Joins a motor's adapter to the flange plate of an electric cylinder, around a shaft coupling. Datum: the face against the flange plate.
- Flange plate: 128 mm square, corners R10; spigot 78 diameter, 4 long; four M10 screws on a 108 mm square, reaching 19.5 mm past the datum.
- Motor adapter: face at 35 mm; spigot 70 diameter, 4 long, pointing to the datum; four M8 threads, 17 deep, on an 86 x 44 mm rectangle, open toward this part.
- Coupling: 55 mm diameter, turning in the middle.
- The adapter is fitted to this part before the flange plate is.
- Carries a 16 kg motor overhung (27 N·m at the adapter) and 16 N·m of peak torque.
- Indoor factory air, splashes. 500 a year.

Two bolt patterns have to be tightened from the same side, one after the other. The M8 screws go in first. Their heads sink into 15 mm counterbores, 19 deep from the datum face, and are then covered by the flange plate. The remaining 16 mm under the heads let an M8 x 30 reach 14 mm into the adapter.

The M10 threads sit in the corners, tapped 22 deep for the 19.5 mm that arrives. The outline repeats the flange plate's 128 mm square with R10, so the joint is flush.

A 70 mm bore goes right through. It centres the adapter's spigot and leaves 7.5 mm round the coupling. The 78 mm recess is 5 deep for a 4 mm spigot, so the faces meet first.

Loads are small for 35 mm of 6061-T6. With 500 a year and only flat faces and holes, it is milled from plate and anodised.

The model, in build123d:

```python
"""Coupling plate."""

import math
from build123d import *

LEAD_IN = 0.5
COUPLING_BORE = 70
ADAPTER_SPIGOT_L = 4
ADAPTER_BOLTS = [(sx * 43, sy * 22) for sx in (1, -1) for sy in (1, -1)]
INLINE_END = 631
PLATE, PLATE_R, PLATE_SEAM, PLATE_BOLTS = 128, 10, 596, 108
PLATE_SPIGOT = 78
PLATE_ADAPTER_AT = 615
M8 = dict(d=8, core=6.8, clear=9, seat=15, tap=17, drill=21)
M10 = dict(d=10, core=8.5, clear=11, tap=22, drill=27)
LOW = (Align.CENTER, Align.CENTER, Align.MIN)
CUT = Mode.SUBTRACT


def on_diagonals(circle):
    """Four holes at 45 degrees on a bolt circle."""
    a = circle / 2 / math.sqrt(2)
    return [(a, a), (-a, a), (-a, -a), (a, -a)]


def on_square(side):
    return on_diagonals(side * math.sqrt(2))


def rod(d, z0, z1, at=((0, 0),), mode=Mode.ADD):
    """Cylinders along z."""
    with Locations(*[(x, y, min(z0, z1)) for x, y in at]):
        Cylinder(d / 2, abs(z1 - z0), align=LOW, mode=mode)


def bore(d, z0, z1, at=((0, 0),)):
    rod(d, z0, z1, at, CUT)


def drill_point(d):
    """Height of a 140 degree drill's point."""
    return d / 2 * math.tan(math.radians(20))


def blind_hole(mouths, way, core, depth, thread=0, tapped=0):
    """Drilled holes from mouths (x, y, z) along way, tapped if a thread is given."""
    with Locations(*[Plane(mouth, z_dir=way) for mouth in mouths]):
        Cylinder(core / 2, depth, align=LOW, mode=CUT)
        if thread:
            Cylinder(thread / 2, tapped, align=LOW, mode=CUT)
        with Locations((0, 0, depth)):
            Cone(core / 2, 0, drill_point(core), align=LOW, mode=CUT)


def tapped(size, at, z, way):
    blind_hole([(x, y, z) for x, y in at], (0, 0, way), size["core"], size["drill"], size["d"], size["tap"])


def mouth(d, z, way, at=((0, 0),)):
    """Lead-in chamfer of a bore that runs from z along way."""
    with Locations(*[Plane((x, y, z), z_dir=(0, 0, way)) for x, y in at]):
        Cone(d / 2 + LEAD_IN, d / 2, LEAD_IN, align=LOW, mode=CUT)


COUPLING_PLATE_L = INLINE_END - PLATE_SEAM
PLATE_RECESS = ADAPTER_SPIGOT_L + 1


def square_outline(side, radius):
    with BuildSketch() as outline:
        RectangleRounded(side, side, radius)
    return outline.sketch


def recess(d, z, depth):
    bore(d, z, z + depth)
    mouth(d, z, math.copysign(1, depth))


with BuildPart() as plate:
    extrude(square_outline(PLATE, PLATE_R), COUPLING_PLATE_L)
    recess(COUPLING_BORE, COUPLING_PLATE_L, -COUPLING_PLATE_L)
    recess(PLATE_SPIGOT, 0, PLATE_RECESS)
    tapped(M10, on_square(PLATE_BOLTS), 0, 1)
    bore(M8["clear"], 0, COUPLING_PLATE_L, ADAPTER_BOLTS)
    bore(M8["seat"], 0, PLATE_ADAPTER_AT - PLATE_SEAM, ADAPTER_BOLTS)

result = plate.part
```
